Two of these discs form the first pumping rows of a turbomolecular pump, where they must catch nitrogen molecules arriving at about 475 m/s and drive them downward; 3,000 are needed a year. Each is shrunk onto a 40.1 mm aluminium shaft seat, takes up 18 mm of its length and turns clockwise, seen from above, at 60,000 rpm, at up to 90 °C, inside a 129.6 mm bore. From the disc's lower face, a fixed row of vanes with a 58 mm inner opening fills the space from 1 to 6.4 mm and must be cleared by at least 1 mm.

Catching fast molecules calls for tip speed and open blades. A diameter of 128 mm gives 402 m/s and leaves 0.8 mm to the bore. The 24 blades slope at 45° and stand 10 mm high, above an 8 mm slot that clears the fixed vanes. A 56 mm collar passes through their opening with 1 mm to spare.

The mean stress at the blade roots is 2,810 x 6,283² x (0.064² - 0.032²) / 2 = 170 MPa, so the disc is 7075-T6, turned and then milled on five axes.

Cutter access sets the blade count. At the 32 mm root radius the blades are 8.4 mm apart, which leaves 8.4 x sin 45° - 0.9 = 5 mm between them, just enough for a 5 mm ball cutter.

The bore is 40 mm, 0.05 mm tight on the radius, with a 0.5 mm lead-in at the top.

The model, in CadQuery:

```python
"""Inlet rotor disc."""

from math import radians, sin

import cadquery as cq

BLADES, ANGLE, HEIGHT, THICK = 24, 45, 10, 0.9
ROOT, COLLAR, BORE, SLOT = 32, 28, 20, 8
TIP_R = 64
LEAD_IN = 0.5
COLLAR_FILLET = 1

top = SLOT + HEIGHT
middle = SLOT + HEIGHT / 2

blade = (
    cq.Workplane("YZ", origin=(ROOT - 2, 0, middle))
    .rect(HEIGHT / sin(radians(ANGLE)), THICK)
    .extrude(TIP_R - ROOT + 3)
    .rotate((0, 0, middle), (1, 0, middle), -ANGLE)
)

# Half the section of the turned disc
section = (
    cq.Workplane("XZ")
    .moveTo(BORE, 0)
    .lineTo(COLLAR, 0)
    .lineTo(COLLAR, SLOT - COLLAR_FILLET)
    .tangentArcPoint((COLLAR + COLLAR_FILLET, SLOT), relative=False)
    .lineTo(TIP_R, SLOT)
    .lineTo(TIP_R, top)
    .lineTo(BORE + LEAD_IN, top)
    .lineTo(BORE, top - LEAD_IN)
    .close()
)
blank = section.revolve(360, (0, 0, 0), (0, 1, 0))

part = cq.Workplane("XY").circle(ROOT).extrude(top)
for i in range(BLADES):
    part = part.union(blade.rotate((0, 0, 0), (0, 0, 1), i * 360 / BLADES))

result = part.intersect(blank)
```
